Two hook-stick rings hang on a rocker outside a breaker's front wall. Inside, on the same spindle, this arm makes the left ring trip the breaker and the right ring close it.

Seen from the front, rocker level, measured from the spindle's axis:

- Spindle: 12 mm, with level flats 8 mm apart; 4 mm between shoulder and clip.
- Swing: 13° each way, ended by a fixed 10 mm pin 30 mm above.
- Trip finger: 8 mm wide, with a round end 30 mm from its shaft's axis, on a shaft 15 mm right and 62 mm below, pointing up and 11° left. Turn it about 23° clockwise.
- Closing finger: 8 mm wide, on a shaft 34 mm right and 16 mm above, pointing left and 48° down. Turn it about 11° anticlockwise.
- Two centring springs, 27 mm between pins, anchored 31 mm left, 29 mm above and below.
- A ring 124 mm from the axis may bear 200 N.
- Quantity: 1,500 a year.

The hard case is a linesman hanging on a ring after the rocker has reached its stop. That is 200 N x 124 mm = 24.8 N m, or 830 N on the stop pin 30 mm out. The spindle's flats press on two half-flats of 4.4 x 4 mm, with the pressure rising toward the edges, to roughly 470 MPa. Annealed stainless yields at less than half of that, so the arm is laser-cut from tempered 42CrMo4 plate, 4 mm thick.

The lower nose is 44 mm from the axis. In 13° it moves 10 mm, takes up a gap of 2.2 mm and turns the trip finger by nearly 24°. Above the nose the arm widens toward its hub, and with the rocker level a straight flank would overlap the finger's round end by 0.04 mm, so that this free play would be lost. The flank is therefore cut back by up to 2.2 mm, to stand 2.2 mm clear of the whole finger; this leaves the arm 8 mm wide there. The upper nose, 20 mm out, starts 0.5 mm from its finger and turns it by nearly 12°. Each pull draws the other nose away from its finger.

A curved slot 10.3 mm wide runs over the stop pin. The spring posts sit 20 mm left, 5 mm above and below the axis, so both springs pull on 16 mm arms in opposite senses and balance when the rocker is level.

CAD program (CadQuery, mm):

```python
"""Rocker arm. One nose turns the trip shaft, the other the closing shaft"""

import math
import cadquery as cq


def polar(radius, degrees):
    return cq.Vector(radius * math.cos(math.radians(degrees)), radius * math.sin(math.radians(degrees)))


def heading(v):
    return math.degrees(math.atan2(v.y, v.x))


def swung(v, degrees):
    v = cq.Vector(v)
    return polar(v.Length, heading(v) + degrees)


STOP_PIN_D = 10
ROCKER = cq.Vector(-298, 154)
ROCKER_SWING = 13
SPINDLE_D = 12
FLATS = 8
ARM_T = 4
POST_D = 4
CLOSE_SHAFT, TRIP_SHAFT = cq.Vector(-264, 170), cq.Vector(-283, 92)
TRIP_RESET = 17
TRIP_FINGER = 84
ROCKER_FINGER = 228
FINGER_L, FINGER_W = 26, 8  # length to the centre of the round end
TRIP_GAP = 2.2  # between the arm and the trip finger, with the rocker level
ROCKER_STOP_R, ROCKER_POSTS = 30, [(-20, 5), (-20, -5)]


def belted(*circles):
    """The plate inside a belt laid anticlockwise round circles (centre, radius)."""
    circles = [(cq.Vector(centre), radius) for centre, radius in circles]
    normals = [
        heading(b - a) - math.degrees(math.acos((ra - rb) / (b - a).Length))
        for (a, ra), (b, rb) in zip(circles, circles[1:] + circles[:1])
    ]
    outline = cq.Workplane("XY")
    for k, (c, r) in enumerate(circles):
        turn = (normals[k] - normals[k - 1]) % 360
        start, middle, end = [c + polar(r, normals[k - 1] + turn * t) for t in (0, 0.5, 1)]
        outline = outline.lineTo(start.x, start.y) if k else outline.moveTo(start.x, start.y)
        outline = outline.threePointArc((middle.x, middle.y), (end.x, end.y))
    return outline.close().extrude(ARM_T)


def flatted_hole():
    """The hole for a spindle's end; its two flats lie along X."""
    flats = cq.Workplane("XY").box(2 * SPINDLE_D, FLATS + 0.1, 4 * ARM_T)
    return cq.Workplane("XY").circle(SPINDLE_D / 2 + 0.05).extrude(ARM_T).intersect(flats)


def arc_slot(radius, start, sweep, width):
    """The room that a pin of that width sweeps along an arc."""
    r, end = width / 2, start + sweep

    def at(distance, degrees):
        return polar(distance, degrees).toTuple()[:2]

    def tip(degrees, way):
        return (polar(radius, degrees) + polar(r, way)).toTuple()[:2]

    return (
        cq.Workplane("XY")
        .moveTo(*at(radius + r, start))
        .threePointArc(at(radius + r, start + sweep / 2), at(radius + r, end))
        .threePointArc(tip(end, end + 90), at(radius - r, end))
        .threePointArc(at(radius - r, start + sweep / 2), at(radius - r, start))
        .threePointArc(tip(start, start - 90), at(radius + r, start))
        .close()
        .extrude(ARM_T)
    )


trip = TRIP_SHAFT + swung((20, 10.2), TRIP_FINGER + TRIP_RESET) - ROCKER
close = CLOSE_SHAFT + swung((16, -8.5), ROCKER_FINGER) - ROCKER

part = (
    belted(((0, 0), 10), (trip, 4))
    .union(belted(((0, 0), 6), (close, 4)))
    .union(
        belted(
            ((0, 0), 9.5),
            *[(polar(ROCKER_STOP_R, 90 + s * ROCKER_SWING), 10) for s in (-1, 1)],
            *[(post, 6) for post in ROCKER_POSTS],
        )
    )
)

# Rounds the inside corners of the outline: either side of the closing nose, and behind the trip nose.
inside_corners = [cq.Vector(x, y, ARM_T / 2) for x, y in ((10.0, -0.18), (12.85, 12.33), (-8.47, -10.16))]
part = (
    part.edges("|Z")
    .filter(lambda edge: any((edge.Center() - corner).Length < 0.4 for corner in inside_corners))
    .fillet(1)
)

# Cuts back the flank above the trip nose, clear of the whole finger.
finger_end = TRIP_SHAFT + swung((FINGER_L, 0), TRIP_FINGER + TRIP_RESET) - ROCKER
finger_room = FINGER_W / 2 + TRIP_GAP
part = part.cut(belted((TRIP_SHAFT - ROCKER, finger_room), (finger_end, finger_room)))

part = part.cut(arc_slot(ROCKER_STOP_R, 90 - ROCKER_SWING, 2 * ROCKER_SWING, STOP_PIN_D + 0.3))
part = part.cut(cq.Workplane("XY").pushPoints(ROCKER_POSTS).circle(POST_D / 2).extrude(ARM_T))
part = part.cut(flatted_hole())

result = part
```
